Behind the two fans of a plug-in module, this part clamps them, guards their inlets and carries the circuit board. Datum: middle of the fans' outlet faces; x across, z up, y into the bay.

- Fans: 40 mm square at x = ±21, ending at y = 56; blades end at y = 51.6. Guard to ISO 13857.
- M3 screws at (±5, 16), (37, ±16), (-37, -16). A 3.1 mm light pipe passes at (-37, 16) and hooks in near (-17, 16).
- Sleeved leads, 3.4 mm, exit at (9.8, -18.9) and (-2.1, -11.2).
- Board underside at z = -16.75, M3 fixings at x = ±27, y = 64.3 and 77.5. Its connector is pushed forward with 50 N at z = -11.5.
- Bay 83.6 x 42 mm. A roof lug, 16 mm wide, hangs 3 mm from y = 72 and must block an inverted module. Floor stop, 20 mm wide in the middle, at y = 91.
- It enters the bay first, by feel.
- 50,000 a year.

One folded sheet can guard, guide and carry, so I use 1 mm galvanised steel from precoated coil, stamped in a progressive die. It is 83 x 41.5 mm over the folds, which leaves 0.3 mm a side and 0.25 mm above and below.

The wall has 6 mm square holes with 1 mm webs. Its outer face is 5.4 mm from the blades; the standard asks for 5 mm.

Behind the wall the top is open, so the roof lug passes. Inverted, the floor's edge at y = 91 strikes the lug at y = 72, 19 mm early. Ramps at 25° on the rear edges find the bay's mouth and take up 2 mm.

The connector's push acts about 9 mm above the floor and tries to tilt it. Ears folded up at both sides resist that. Half-sheared 3 mm pegs lock them to braces folded back from the wall, without screws or welds. The board sits on four standoffs clinched into the floor.

CAD program (FreeCAD, mm):

```python
"""Tray."""

from math import copysign, cos, radians, sin, tan

import FreeCAD as App
import Part
from FreeCAD import Vector

FAN = 40
FAN_L = 56
FAN_X = 21
HOLE_Z = 16
FAN_HOLE = 3.5
LEAD_U = -11.2
LEAD_W = 4.4
LEAD_H = 2.2
FAN_TURNS = {-FAN_X: -90, FAN_X: 0}  # so turned, both fans' leads exit near the middle
INNER_X, OUTER_X = FAN_X - HOLE_Z, FAN_X + HOLE_Z
HOLES = [(x, z) for x in (-OUTER_X, -INNER_X, INNER_X, OUTER_X) for z in (-HOLE_Z, HOLE_Z)]
LENS = (-OUTER_X, HOLE_Z)
DOWELS = [(-INNER_X, -HOLE_Z), (INNER_X, -HOLE_Z)]
SCREWS = [hole for hole in HOLES if hole not in (LENS, *DOWELS)]
TRAY_T, TRAY_R, TRAY_W, TRAY_H, CORNER = 1, 0.8, 83, 41.5, 1
TRAY_BEND = TRAY_T + TRAY_R
FLOOR_Z, FLOOR_X, FLOOR_Y, WALL_Z = -TRAY_H / 2, TRAY_W / 2 - TRAY_BEND, FAN_L + TRAY_BEND, TRAY_H / 2 - TRAY_BEND
EAR_FRONT, EAR_BACK, EAR_TOP, EAR_STEP = 59, 77.5, 17.5, (66.5, 15)
WALL_X, EAR_REST = TRAY_W / 2 - TRAY_T - 0.1, FAN_L + 0.2
TAB_Z, TAB_ROOT, TAB_Y, TAB_L, TAB_LEAN, SLIT = (6.5, 13.5), 69, 70.5, 9.5, 12, 1.2
FLANGES, FLANGE_Y, FLANGE_SLOT = [(-14, 2.7), (10, 28)], 59.4, (-8, 0.5)
TRAY_END, NOSE_X, KEY = 91, 21, (-25, 86)
FOLD_X, FLOOR_SLOT = 32, (7.5, 12)
LEAD_IN, LEAD_IN_LEAN, LEAD_IN_ROOT = 5, 25, 0.5  # ramps on all four sides take up 2 at the bay's mouth
FLAP_Z, ROOF_RAMPS, NOSE_RAMPS = (-12, -3), [(-13, -9), (12, 22)], [(-18.5, -13), (13, 18.5)]
BRACE_Z, BRACE_Y, BRACE_X, RELIEF = (3.5, 11), 65, WALL_X - TRAY_BEND, 1
LOCK_AT, LOCK, LOCK_H, LOCK_HOLE = (61.4, sum(BRACE_Z) / 2), 3, 0.6, 3.2
VENT, VENT_WEB, VENT_X = 6, 1, 20  # ISO 13857: squares of 6, over 5 from the blades
STANDOFFS = [(x, y) for x in (-27, 27) for y in (64.3, 77.5)]
STANDOFF = 4.2
COLLAR_X = -16.4
HOOK_H = 2
HOOK_T = 1.6
BARB = 0.8
HOOK_PLAY = 0.15
HOOK_X = COLLAR_X + HOOK_T / 2


def at_x(x):
    """Workplane (y, z) that faces +x."""
    return App.Placement(Vector(x, 0, 0), App.Rotation(Vector(1, 1, 1), 120))


def at_y(y):
    """Workplane (x, z) that faces -y."""
    return App.Placement(Vector(0, y, 0), App.Rotation(Vector(1, 0, 0), 90))


def at_z(z):
    """Workplane (x, y) that faces up."""
    return App.Placement(Vector(0, 0, z), App.Rotation())


def rounded(plane, corners):
    """Closed outline from corners (u, v) or (u, v, radius)."""
    points = [Vector(*c[:2]) for c in corners]
    radii = [(*c, 0)[2] for c in corners]
    stops = []
    for i, (corner, radius) in enumerate(zip(points, radii)):
        stop = [corner]
        if radius:
            back = (points[i - 1] - corner).normalize()
            ahead = (points[(i + 1) % len(points)] - corner).normalize()
            angle = back.getAngle(ahead) / 2
            start = corner + back * (radius / tan(angle))
            middle = corner + (back + ahead).normalize() * (radius / sin(angle) - radius)
            end = corner + ahead * (radius / tan(angle))
            stop = [start, middle, end]
        stops.append([plane.multVec(p) for p in stop])
    edges = []
    for stop, following in zip(stops, stops[1:] + stops[:1]):
        if len(stop) == 3:
            edges.append(Part.Arc(*stop).toShape())
        edges.append(Part.LineSegment(stop[-1], following[0]).toShape())
    return Part.Face(Part.Wire(edges))


def folded(plane, corners, thickness):
    """Section of a sheet with one bend from its middle line (u, v, radius)."""
    start, bend, end = [Vector(*c[:2]) for c in corners]
    radius, t = corners[1][2], thickness / 2
    back, ahead = (start - bend).normalize(), (end - bend).normalize()
    # from the middle line to the inside of the bend
    n0 = (ahead - back * back.dot(ahead)).normalize() * t
    n1 = (back - ahead * back.dot(ahead)).normalize() * t
    miter = (n0 + n1) * (1 / (1 + n0.dot(n1) / t**2))
    section = [(start + n0, 0), (bend + miter, radius - t), (end + n1, 0),
               (end - n1, 0), (bend - miter, radius + t), (start - n0, 0)]
    return rounded(plane, [(p.x, p.y, corner) for p, corner in section])


def span(u0, u1, v0, v1, radius=0):
    return [(u0, v0, radius), (u1, v0, radius), (u1, v1, radius), (u0, v1, radius)]


def floor_edge():
    return [(NOSE_X, TRAY_END, 2), (KEY[0], TRAY_END, CORNER), (*KEY, CORNER)]


def ear_edge():
    """An ear's outline (y, z) above and below its tab."""
    (step_y, step_z), (low, high) = EAR_STEP, TAB_Z
    return ([(EAR_FRONT, 2 - WALL_Z, CORNER), (EAR_REST, 4 - WALL_Z, CORNER), (EAR_REST, step_z, 0.5),
             (step_y, step_z, 0.5), (step_y, EAR_TOP, CORNER), (EAR_BACK, EAR_TOP, CORNER), (EAR_BACK, high + SLIT, 0.5), (TAB_ROOT, high + SLIT)],
            [(TAB_ROOT, low - SLIT), (EAR_BACK, low - SLIT)])


def vents():
    """The guard's square openings (x, z); two are narrower, beside the eye for the light pipe's hook."""
    (left, low, _), _, (right, *_), _ = hook_eye()
    pitch, holes = VENT + VENT_WEB, []
    for side, i, j in [(side, i, j) for side in (-1, 1) for i in range(-2, 3) for j in range(-2, 3) if abs(i * j) < 4]:
        x, z = side * VENT_X + i * pitch, j * pitch
        x0, x1 = x - VENT / 2, x + VENT / 2
        if z + VENT / 2 > low:
            x0, x1 = (x0, min(x1, left - VENT_WEB)) if x < left else (max(x0, right + VENT_WEB), x1)
        holes.append(span(x0, x1, z - VENT / 2, z + VENT / 2, 0.5))
    return holes


def hook_eye():
    half = HOOK_H / 2 + HOOK_PLAY
    return span(HOOK_X - HOOK_T - BARB - HOOK_PLAY, HOOK_X + HOOK_PLAY, HOLE_Z - half, HOLE_Z + half, 0.2)


def lead_notches():
    notch = span(LEAD_U - LEAD_W / 2, LEAD_U + LEAD_W / 2, (LEAD_H - FAN - LEAD_W) / 2, LEAD_W - FAN / 2, 0.5)
    return [[(x + u * cos(radians(a)) + v * sin(radians(a)), v * cos(radians(a)) - u * sin(radians(a)), r) for u, v, r in notch] for x, a in FAN_TURNS.items()]


def lead_in(plane, edge, level):
    """Section (y, level) of a ramp that leans toward the module's middle from beyond a rear edge."""
    root, lean = edge + LEAD_IN_ROOT, radians(copysign(LEAD_IN_LEAN, level))
    return folded(plane, [(edge - 1, level), (root, level, TRAY_R + TRAY_T / 2), (root + LEAD_IN * cos(lean), level - LEAD_IN * sin(lean))], TRAY_T)


half, r = TRAY_T / 2, TRAY_R + TRAY_T / 2
wall_y, ear_x, low = FAN_L + half, TRAY_W / 2 - half, FLOOR_Z + half
through_wall = Vector(0, TRAY_T, 0)

upper, lower = ear_edge()
ear = rounded(at_x(TRAY_W / 2), [(EAR_FRONT, -WALL_Z), *upper, *lower, (EAR_BACK, -WALL_Z)]).extrude(Vector(-TRAY_T, 0, 0))
ear_fold = folded(at_y(EAR_BACK), [(FLOOR_X - 1, low), (ear_x, low, r), (ear_x, 1 - WALL_Z)], TRAY_T).extrude(Vector(0, EAR_FRONT - EAR_BACK, 0))
# tab, leaning inward
tab = folded(
    at_z(TAB_Z[0]),
    [(ear_x, TAB_ROOT), (ear_x, TAB_Y, r), (ear_x - TAB_L * sin(radians(TAB_LEAN)), TAB_Y + TAB_L * cos(radians(TAB_LEAN)))],
    TRAY_T,
).extrude(Vector(0, 0, TAB_Z[1] - TAB_Z[0]))
flap_plane = App.Placement(Vector(0, 0, FLAP_Z[0]), App.Rotation(Vector(1, 1, 0), 180))  # (y, x)
flap = lead_in(flap_plane, EAR_BACK, ear_x).extrude(Vector(0, 0, FLAP_Z[1] - FLAP_Z[0]))
# a half-sheared peg locks the ear to the wall's brace
lock_x = TRAY_W / 2 - LOCK_H
peg = Part.makeCylinder(LOCK / 2, TRAY_T, Vector(lock_x - TRAY_T, *LOCK_AT), Vector(1, 0, 0))
ear = ear.multiFuse([ear_fold, tab, flap, peg])
ear = ear.cut(Part.makeCylinder(LOCK / 2, LOCK_H, Vector(lock_x, *LOCK_AT), Vector(1, 0, 0)))

# folded back from the wall, it lets the ear carry the floor
brace = folded(
    at_z(BRACE_Z[0]), [(BRACE_X - 1, wall_y), (WALL_X - half, wall_y, r), (WALL_X - half, BRACE_Y)], TRAY_T
).extrude(Vector(0, 0, BRACE_Z[1] - BRACE_Z[0]))
brace = brace.cut(Part.makeCylinder(LOCK_HOLE / 2, TRAY_T, Vector(WALL_X - TRAY_T, *LOCK_AT), Vector(1, 0, 0)))

tray = rounded(
    at_z(FLOOR_Z),
    [(-FLOOR_X, EAR_FRONT), (FLOOR_X, EAR_FRONT), (FLOOR_X, EAR_BACK), *floor_edge(), (-FLOOR_X, EAR_BACK)],
).extrude(Vector(0, 0, TRAY_T))
for x, y in STANDOFFS:
    tray = tray.cut(Part.makeCylinder(STANDOFF / 2, TRAY_T, Vector(x, y, FLOOR_Z)))
wall = rounded(at_y(FAN_L), span(-WALL_X, WALL_X, -WALL_Z, WALL_Z, 2 * CORNER)).extrude(through_wall)
for x in (-WALL_X, WALL_X):
    reach = TRAY_BEND + RELIEF / 2
    relief = span(x - reach, x + reach, BRACE_Z[0] - RELIEF, BRACE_Z[1] + RELIEF)
    wall = wall.cut(rounded(at_y(FAN_L), relief).extrude(through_wall))

parts = [wall]
for side in (ear, brace):
    parts += [side, side.mirror(Vector(0, 0, 0), Vector(1, 0, 0))]
for x0, x1 in ((-FOLD_X, FLOOR_SLOT[0]), (FLOOR_SLOT[1], FOLD_X)):
    fold = folded(at_x(x0), [(EAR_FRONT, low), (wall_y, low, r), (wall_y, 1 - WALL_Z)], TRAY_T)
    parts.append(fold.extrude(Vector(x1 - x0, 0, 0)))
for x0, x1 in FLANGES:
    flange = folded(at_x(x0), [(wall_y, WALL_Z - 1), (wall_y, -low, r), (FLANGE_Y, -low)], TRAY_T).extrude(Vector(x1 - x0, 0, 0))
    corners = [e for e in flange.Edges if e.BoundBox.YMin > FLANGE_Y - 0.01 and e.BoundBox.XLength < 0.01]
    parts.append(flange.makeFillet(CORNER, corners))
for ramps, edge, level in ((ROOF_RAMPS, FLANGE_Y, -low), (NOSE_RAMPS, TRAY_END, low)):
    for x0, x1 in ramps:
        parts.append(lead_in(at_x(x0), edge, level).extrude(Vector(x1 - x0, 0, 0)))
tray = tray.multiFuse(parts)
# relief over a screw
tray = tray.cut(rounded(at_z(WALL_Z), span(*FLANGE_SLOT, FAN_L, FLOOR_Y)).extrude(Vector(0, 0, TRAY_BEND)))

openings = [rounded(at_y(FAN_L), shape).extrude(through_wall) for shape in (*vents(), hook_eye())]
for x, z in (*SCREWS, LENS):
    openings.append(Part.makeCylinder(FAN_HOLE / 2, TRAY_T, Vector(x, FAN_L, z), Vector(0, 1, 0)))
tray = tray.cut(openings)
for shape in lead_notches():  # they run into the vents
    tray = tray.cut(rounded(at_y(FAN_L), shape).extrude(through_wall))

result = tray.removeSplitter()
Part.show(result)
```
